The arm of a mobile robot stands on this part, which hands its loads to the cabinet's frame: up to 470 N m of bending from any side, and as much twist. Datum: the arm's upright axis at the foot's underside; y points to the rear, in mm. The foot, a ring 140 inside and 190 outside, has four M8 screws on a 170 circle at 45° and two 8 mm pins, 10.5 deep, at y ±79. Leads rise through the middle. Four frame sleeves at (±115, −64) and (±115, 66) end 17 below the foot in 17.9 mm spigots; M8 screws come up through them by 13. A coated sheet, 3 thick, lies with its underside 3.5 below the foot, is open round the axis to radius 93 and y −89, and meets the next sheet at y 114; M4 screws hold it at (±88, 102). The rail under its front edge reaches back to y −90. 50 a year.

A foot clamped on coated sheet would work loose as the coat creeps. So a boss 3.5 mm high and 92 mm in radius stands through the sheet's opening, 1 mm clear, and the foot sits on bare metal.

I mill it from 6061 plate: 15.5 mm thick, 19 mm at the boss. The foot's screws lie 85 mm from the axis, so 470 N m toward a corner puts 470 / (2 x 0.085) = 2.8 kN on one. They get the full 19 mm of thread.

Underneath, 18 mm recesses, 2 mm deep, sit on the sleeves' spigots. These take the twist, about 0.9 kN each at 132 mm from the axis. In bending the sleeve screws carry 470 / (2 x 0.130) = 1.8 kN, or 2.1 toward a corner, in 13 mm of thread.

The plate measures 268 x 216 mm. Its rear edge runs 14 mm past the joint between the sheets, so it supports both. A 50 mm hole passes the leads.

CAD program (build123d, mm):

```python
"""Arm plate. Its boss stands through the deck, so that the foot is clamped on bare metal. Here the arm's axis is at y = -226, and z = 0 is the plate's underside, 19 below the foot's."""

import math
from functools import cache
from typing import NamedTuple
from build123d import *

PITCH = {3: 0.5, 4: 0.7, 5: 0.8, 6: 1.0, 8: 1.25}
TAP_DRILL = {3: 2.5, 4: 3.3, 5: 4.2, 6: 5.0, 8: 6.8}
ARM_PLATE, ARM_PLATE_Y, ARM_PLATE_THICK, ARM_BOSS = 134, (-314, -98), 19, (92, 3.5)  # the boss's radius and height
SLEEVE_SPIGOT = (18, 2)
BEARER_X = 115
BEARER_SCREW_Y = (-290, -160)
DECK_REAR_SCREW = (88, -124)
ARM_Y = -226
FOOT_CIRCLE = 85
FOOT_PIN_CIRCLE = 79
UP, DOWN = (0, 0, 1), (0, 0, -1)


class Bore(NamedTuple):
    """A hole from its mouth along a direction. kind: drill, point (it ends in the drill's cone), tap, ream, or flat (a counterbore). sink: a countersink's diameter. fine: a fine thread's pitch."""
    at: tuple
    d: float
    depth: float
    kind: str = "drill"
    along: tuple = DOWN
    through: bool = True
    sink: float = 0
    fine: float = 0


def polar(r, angle):
    return r * math.cos(math.radians(angle)), r * math.sin(math.radians(angle))


def circle_of(r, count, start=0):
    return [polar(r, start + 360 * k / count) for k in range(count)]


def bores(points, z, *sizes, **words):
    return [Bore((x, y, z), *sizes, **words) for x, y in points]


@cache
def hole_shape(d, depth, kind, through, sink):
    """Along z from its mouth. A blind thread has three pitches of core hole under it."""
    r, end = d / 2, depth + 0.5 * through
    mouth = [(sink / 2, -1), (sink / 2, 0), (r, sink / 2 - r)] if sink else [(r, -1)]
    floor = [(TAP_DRILL[d] / 2, end), (TAP_DRILL[d] / 2, end + 3 * PITCH[d]), (0, end + 3 * PITCH[d])] if kind == "tap" and not through else [(0, end + 0.3 * d * (kind == "point"))]
    return Solid.revolve(Face(Wire.make_polygon([(x, 0, z) for x, z in [(0, -1), *mouth, (r, end), *floor]])), 360, Axis.Z)


def drill(holes):
    """Cuts the holes into the part that is being built, one size at a time."""
    for size in dict.fromkeys((h.d, h.kind) for h in holes):
        add([hole_shape(h.d, h.depth, h.kind, h.through, h.sink).moved(Plane(h.at, z_dir=h.along).location) for h in holes if (h.d, h.kind) == size], mode=Mode.SUBTRACT)


def outline(points, plane=Plane.XY):
    """A closed sketch through (u, v) corners. A third number rounds the corner, or chamfers it if it is negative."""
    with BuildSketch() as sketch:
        with BuildLine():
            Polyline([p[:2] for p in points], close=True)
        make_face()
        for u, v, size in (p for p in points if len(p) > 2):
            corner = sketch.vertices().sort_by_distance((u, v, 0))[0]
            fillet(corner, size) if size > 0 else chamfer(corner, -size)
    face = sketch.face()
    return plane * (face if face.normal_at().Z > 0 else -face)


FOOT_SCREW_POINTS, FOOT_PIN_POINTS = circle_of(FOOT_CIRCLE, 4, 45), circle_of(FOOT_PIN_CIRCLE, 2, 90)
ARM_PLATE_SCREWS = [(side * BEARER_X, y) for side in (-1, 1) for y in BEARER_SCREW_Y]
DECK_REAR_SCREWS = [(side * DECK_REAR_SCREW[0], DECK_REAR_SCREW[1]) for side in (-1, 1)]
ARM_SCREWS, ARM_PINS = ([(x, ARM_Y + y) for x, y in points] for points in (FOOT_SCREW_POINTS, FOOT_PIN_POINTS))
ARM_CABLE_HOLE = 25


def arm_plate_face():
    front, back = ARM_PLATE_Y
    return outline([(-ARM_PLATE, front, 8), (ARM_PLATE, front, 8), (ARM_PLATE, back, 8), (-ARM_PLATE, back, 8)])


def arm_boss_face(play=0):
    with BuildSketch() as sketch:
        with Locations((0, ARM_Y)):
            Circle(ARM_BOSS[0] + play)
        split(bisect_by=Plane.XZ.offset(play - ARM_PLATE_Y[0]), keep=Keep.BOTTOM)
    return sketch.face()


def arm_plate_holes():
    top, ledge = ARM_PLATE_THICK, ARM_PLATE_THICK - ARM_BOSS[1]
    return (bores(ARM_SCREWS, top, 8, top, "tap") + bores(ARM_PLATE_SCREWS, ledge, 8, ledge, "tap") + bores(ARM_PINS, top, 8, 11, "ream", through=False)
            + bores(DECK_REAR_SCREWS, ledge, 4, 9, "tap", through=False))


with BuildPart() as mount:
    extrude(arm_plate_face(), ARM_PLATE_THICK - ARM_BOSS[1], dir=UP)
    extrude(arm_boss_face(), ARM_PLATE_THICK, dir=UP)
    drill(arm_plate_holes() + bores([(0, ARM_Y)], ARM_PLATE_THICK, 2 * ARM_CABLE_HOLE, ARM_PLATE_THICK) + bores(ARM_PLATE_SCREWS, 0, *SLEEVE_SPIGOT, "flat", UP, False))

result = mount.part
```
